A toy robot's helmet carries two small dark horns, one on each side, so we need 200,000 a year. The same piece should serve both sides.

Take the datum on the helmet's outer surface, with z square to it. The helmet wall is 2 mm thick and parts into front and rear halves right through the horn's middle. Together the halves leave a square hole of 8.4 mm with 2 mm corner radii.

The horn must stand vertically on the finished head, which is 51° away from the local z. It should end roughly 22 mm above the datum point, just below the helmet's crest.

Children will pull it, bend it and fall on it. It must not stab, snap off or turn in its hole. The assembler has only the moment before the halves close to fit it.

A stiff horn on top of a toy is a spike, so this one is soft TPE with a rounded tip. It bends when someone falls on it.

The closing helmet can do the fastening. A root flange 15 mm across lies behind the wall, and a collar 14 mm across covers the hole outside. The neck between them is 8.4 mm square like the hole, which keeps the horn upright without a key or glue. The flange is far wider than the hole, but with a soft material the pull-out force still has to be tested.

The body is a round taper about a vertical axis, tilted 51° against the root. It is symmetrical front to back, so one piece fits left and right.

It is injection moulded and parted along its length. A slide cores the root with a tapered hole 4.9 mm wide at its mouth, which thins the thickest spot and shortens cooling.

CAD program (FreeCAD, mm):

```python
"""Horn. About its root, which the helmet's halves close on; z is square to the helmet."""

import math
import FreeCAD as App
import Part
from FreeCAD import Vector

HEAD_R = 58
HORN_X, HORN_TIP, HORN_SEAT, HORN_NECK = 45.3, 58, 39, 8.4  # x and tip are measured from the head's centre; the seat is an angle above the horizontal


def tan(a):
    return math.tan(math.radians(a))


def outline(corners):
    """A closed wire in the XZ plane through corners (u, v, radius)."""
    at = [Vector(c[0], 0, c[1]) for c in corners]
    count = len(at)
    ways = [(at[(k + 1) % count] - at[k]).normalize() for k in range(count)]
    turns = []
    for k, (p, c) in enumerate(zip(at, corners)):
        r = c[2] if len(c) > 2 else 0
        if r:
            bend = ways[k - 1].getAngle(ways[k])
            run = r * math.tan(bend / 2)
            inward = (ways[k] - ways[k - 1]).normalize()
            turns.append((p - ways[k - 1] * run, p + inward * (r / math.cos(bend / 2) - r), p + ways[k] * run))
        else:
            turns.append((p, p, p))
    edges = []
    for k, (a, m, b) in enumerate(turns):
        if (a - b).Length > 1e-6:
            edges.append(Part.Arc(a, m, b).toShape())
        edges.append(Part.LineSegment(b, turns[(k + 1) % count][0]).toShape())
    return Part.Wire(edges)


def turned(profile):
    """A profile of (radius, level, corner radius) turned about the z axis."""
    return Part.Face(outline(profile)).revolve(Vector(0, 0, 0), Vector(0, 0, 1), 360)


def horn_core():
    length = 2.8 + 6.5
    return Part.makeCone(2.5, 2.5 - length * tan(5), length, Vector(0, 0, -6.5))


horn = turned([(0, 32.5), (5.8, 33, 4.5), (2, HORN_TIP + 0.2, 1), (0, HORN_TIP + 0.2)])
horn = horn.translated(Vector(HORN_X, 0, 0))
horn = horn.rotated(Vector(0, 0, 0), Vector(0, 1, 0), HORN_SEAT - 90)
horn = horn.translated(Vector(0, 0, -HEAD_R))
horn = horn.common(Part.makeBox(80, 80, 80, Vector(-40, -40, 0.3)))

root = turned([(0, -5.9), (7.5, -5.6), (7.5, -2.75), (4, -2.3), (4, -0.1), (7, 0), (7, 1.3, 0.5), (0, 3)])

# the square neck keeps it upright
neck = Part.makeBox(HORN_NECK, HORN_NECK, 2.8, Vector(-HORN_NECK / 2, -HORN_NECK / 2, -2.6))
neck = neck.makeFillet(2.4, [e for e in neck.Edges if e.BoundBox.ZLength > 1])

horn = horn.fuse(root).removeSplitter()
horn = horn.fuse(neck).removeSplitter()
horn = horn.cut(horn_core())

result = horn
Part.show(result)
```
